Four removable arms meet under the floor of a small racing quadcopter. This part lies on that floor, ties the arm roots together and carries the circuit boards. An owner must be able to take one arm off without disturbing the boards.

Positions are from the centre of the craft, x left, y aft, in mm:

- outer arm screws, M3, from above, at (±24, ±11.5);
- inner arm screws, M3, at (±6.5, ±4.6). The boards cover them, so they come from below and must find a thread held in this part. At full lift each pulls down with 37 N;
- board pillars, 5.5 across flats, at (±15.25, ±15.25), each held by an M3 screw from below;
- the floor beneath is flat, with room for those screws' heads.

Bare solder joints hang a few millimetres above. Low cost matters. Yearly need: 2,000.

Because the boards stand on this plate and not on the arm screws, any arm can leave alone. It is routed from 2 mm phenolic laminate, which is cheap and insulates under the solder joints.

Laminate this thin won't hold an M3 thread, so the four inner holes are 4.2 mm, for broaching nuts with a 5.6 mm flange on top. The 37 N pull draws the flange onto the plate over about 11 mm², 3.4 MPa, so the nut can't pull through. The other eight holes are 3.2 mm clearance.

The outline follows the screws. It is 56 mm wide across the outer ones, with about 4 mm from screw centre to edge, and narrows to a waist at the middle. The ends dip between the pillars, where nothing needs support.

The part in FreeCAD (millimetres):

```python
"""Centre plate."""

import math

import FreeCAD as App
import Part
from FreeCAD import Vector

QUADRANTS = [(-1, 1), (-1, -1), (1, 1), (1, -1)]  # rotors 1 to 4: rear right, front right, rear left, front left
M3_CLEAR = 3.2
PRESS_NUT_HOLE = 4.2
OUTER_BOLT = (24, 11.5)
INNER_BOLT = (6.5, 4.6)  # under the boards, so it goes in from below
STACK = 30.5  # standard flight controller hole square
CENTRE_T = 2
DECK_HALF = 18.3
LOBE_R, WAIST_X, CENTRE_END = 4.3, 16, 19.5


def around(x, y):
    return [(sx * x, sy * y) for sx, sy in QUADRANTS]


def rounded_outline(corners):
    """A face from corners (x, y, radius)."""
    points = [Vector(x, y, 0) for x, y, r in corners]
    arcs = []
    for i, (x, y, r) in enumerate(corners):
        p = points[i]
        u = (points[i - 1] - p).normalize()
        v = (points[(i + 1) % len(points)] - p).normalize()
        half_angle = u.getAngle(v) / 2
        t = r / math.tan(half_angle)
        middle = p + (u + v).normalize() * (r / math.sin(half_angle) - r)
        arcs.append((p + u * t, middle, p + v * t))
    edges = []
    for i, (start, middle, end) in enumerate(arcs):
        edges.append(Part.Arc(start, middle, end).toShape())
        edges.append(Part.LineSegment(end, arcs[(i + 1) % len(arcs)][0]).toShape())
    return Part.Face(Part.Wire(edges))


def symmetric(half):
    """Corners of the +x half, front to rear, and their mirror image."""
    return half + [(-x, y, r) for x, y, r in reversed(half)]


def arm_lobes():
    """Corners of the +x edge where a plate reaches over the two arm roots."""
    x, y = OUTER_BOLT
    rear = [(x + LOBE_R + 1.4, y - 0.8, 4), (x + 1, y + LOBE_R + 1.3, 4)]
    return [(a, -b, r) for a, b, r in reversed(rear)] + [(WAIST_X - 1, 0, 3)] + rear


end = [(DECK_HALF - 1, CENTRE_END + 1, 4), (9, CENTRE_END - 2, 6)]
outline = rounded_outline(symmetric([(x, -y, r) for x, y, r in reversed(end)] + arm_lobes() + end))
plate = outline.extrude(Vector(0, 0, CENTRE_T))

holes = []
for x, y in around(*OUTER_BOLT) + around(STACK / 2, STACK / 2):
    holes.append(Part.makeCylinder(M3_CLEAR / 2, CENTRE_T + 2, Vector(x, y, -1)))
for x, y in around(*INNER_BOLT):
    holes.append(Part.makeCylinder(PRESS_NUT_HOLE / 2, CENTRE_T + 2, Vector(x, y, -1)))

result = plate.cut(holes)
Part.show(result)
```
